We need a removable cover for the service opening in a robot's deck. Plates stand on it, up to 15 kg, so it has to lie level with the deck, and drinks must not get through.

The deck's opening is 181 x 251 mm with R6.5 corners. A steel ledge lies 1.9 mm below the deck's surface and leaves 148 x 218 mm open. On the ledge lies a 1 mm foam gasket that seals when squeezed by about 30%. Measured from the middle, M3 nuts sit under the ledge at x ±82, y ±39 and ±117, and at x 0, y ±117. Staff wipe it daily; technicians open it a few times a year. Quantity: 300 a year.

Level with the deck means that cover and squeezed foam together fill 1.9 mm. Sheet of 1.21 mm, with about 0.07 mm of powder coat on each face, leaves 0.55 mm for the foam, a squeeze of 45%. That misses the 30% asked for, and at 30% the cover would stand 0.15 mm proud. So the gasket must change to 0.8 mm foam, which is squeezed by 31% when the cover is level. The next thinner gauge, 0.91 mm, would squeeze the 1 mm foam by only 15%, so the cover keeps its thickness.

It is also strong enough. With 147 N spread over the open 148 x 218 mm, a plate held up all round sees about 33 MPa, which is little for DC01 steel.

The outline is 180 x 250 mm with R6 corners, for a 0.5 mm seam. It is laser cut flat and powder coated, with no bend, because a flange would foul the ledge.

All ten screw holes are 3.6 mm, so that the cover can be centred in its opening. I leave out a finger hole, as it would let drinks in. With the screws out, a magnet on its middle lifts the cover, which weighs 0.43 kg. A hook in a screw hole would meet the nut below and tear the foam.

CAD program (build123d, mm):

```python
"""Hatch."""

from build123d import *

THIN = 1.21
COARSE = {3: 3.6, 4: 4.8, 5: 5.8}  # clearance holes by screw size, ISO 273 coarse series, where a hole meets a bent or welded piece
HATCH = (180, 250)
HATCH_R = 6
HATCH_PITCH = (82, 78)
HATCH_T = THIN


def holes(d, points):
    """Round holes in the sketch being drawn."""
    with Locations(*points):
        Circle(d / 2, mode=Mode.SUBTRACT)


HATCH_HOLES = [(i * HATCH_PITCH[0], j * HATCH_PITCH[1]) for i in (-1, 0, 1) for j in (-1.5, -0.5, 0.5, 1.5) if i or abs(j) > 1]

with BuildPart() as hatch:
    with BuildSketch():
        RectangleRounded(*HATCH, HATCH_R)
        holes(COARSE[3], HATCH_HOLES)
    extrude(amount=HATCH_T)

result = hatch.part
```
